Upper and lower gums of a talking head, seen when the mouth opens. One shape must serve both places, so 200 are needed a year. Datum: midway between its two fixing points, on its seat; f is forward, in mm.

- The seat is flat, with pilots for 2.2 mm screws 7 to each side.
- The row of teeth stands 7.5 above the seat, on roots 2 deep. Roots, as side/f/turn/width/depth: 3.9/15/8°/7/3.2, 10.6/12.8/30°/5.8/3.4, 15.5/8.5/52°/5.8/4.4, 18.6/2.7/70°/5.8/5.4, 20.4/−3.7/79°/5.8/5.6, 21.3/−10.4/84°/6.2/6. A band 1.8 wide joins them.
- In the lower gum a soft tongue lies 2 above the seat, up to 15 to each side, and reaches f 9.5. Its 4 mm stud, with a 5.2 barb, buttons in at f −6, where the lower seat has a 7 mm hole that gives the barb room.
- The lips' inside is at f 18.
- The load is only the pull of the tongue's stud. Use is indoors.

What counts here is colour, a smooth surface and exact sockets, so the gum is printed in tinted resin, with its floor down.

It is a horseshoe 52 mm wide and 7.5 mm high, with its front 17.6 mm ahead of the screws, just inside the lips. The middle is hollowed down to a floor of 2 mm and is open at the rear, which makes room for the tongue.

Twelve sockets, 2 mm deep, and a groove between them take the row of teeth with 0.1 mm all round for glue. Two holes of 2.4 mm pass the screws. A third, of 4.2 mm, takes the tongue's stud, whose barb snaps out below the floor. The upper gum doesn't need that hole, but it does no harm there, and one shape then serves both jaws.

CAD program (CadQuery, mm):

```python
"""Gum. Its floor lies on z = 0. Forward is -y, and the brief's datum lies at y = -80, so f = -80 - y."""

import cadquery as cq

SIDES = (1, -1)


def outline(points, radius):
    return cq.Sketch().polygon([*points, points[0]]).vertices().fillet(radius)


def upright(points, z0, z1, radius):
    return cq.Workplane("XY", origin=(0, 0, z0)).placeSketch(outline(points, radius)).extrude(z1 - z0)


def mirrored(points):
    return [*points, *((-a, b) for a, b in reversed(points) if a)]


GUM_H = 7.5
GUM_SCREWS = [(7, -80), (-7, -80)]
TEETH = [(3.9, -95, 8, 7.6, 3.2), (10.6, -92.8, 30, 6.4, 3.4), (15.5, -88.5, 52, 6.4, 4.4), (18.6, -82.7, 70, 6.4, 5.4), (20.4, -76.3, 79, 6.4, 5.6), (21.3, -69.6, 84, 6.8, 6)]  # x, y, turn, width, depth
TONGUE_STUD = (0, -74)


def tooth(x, y, turn, width, depth, z0, z1):
    """A socket with rounded corners for one tooth."""
    socket = cq.Sketch().rect(width, depth).vertices().fillet(0.9 * depth / 2)
    return (
        cq.Workplane("XY", origin=(x, y, z0))
        .transformed(rotate=(0, 0, turn))
        .placeSketch(socket)
        .extrude(z1 - z0)
    )


def arch(grow, z0, z1):
    """A band along the row of teeth."""
    line = [(-x, y) for x, y, *_ in reversed(TEETH)] + [(x, y) for x, y, *_ in TEETH]
    spline = cq.Edge.makeSpline([cq.Vector(*at, z0) for at in line])
    # two halves, as a lone open edge does not offset reliably
    start, end = spline._bounds()
    middle = (start + end) / 2
    path = cq.Wire.assembleEdges([spline.trim(start, middle), spline.trim(middle, end)])
    return cq.Workplane("XY").newObject(path.offset2D(grow, "arc")).toPending().extrude(z1 - z0)


rim = mirrored([(0, -97.6), (8, -97), (16, -93), (22.5, -85), (25.5, -74), (26, -64)])
gum = upright(rim, 0, GUM_H, 2)
gum = gum.cut(upright(mirrored([(5, -90.5), (12, -86), (15.5, -76), (16, -60)]), 2, GUM_H, 2))

for x, y, turn, w, d in TEETH:
    for s in SIDES:
        gum = gum.cut(tooth(s * x, y, s * turn, w - 0.4, d + 0.2, GUM_H - 2, GUM_H))
gum = gum.cut(arch(1, GUM_H - 2, GUM_H))

gum = gum.cut(cq.Workplane("XY").pushPoints(GUM_SCREWS).circle(2.4 / 2).extrude(2))
gum = gum.cut(cq.Workplane("XY").pushPoints([TONGUE_STUD]).circle(4.2 / 2).extrude(2))

result = gum
```
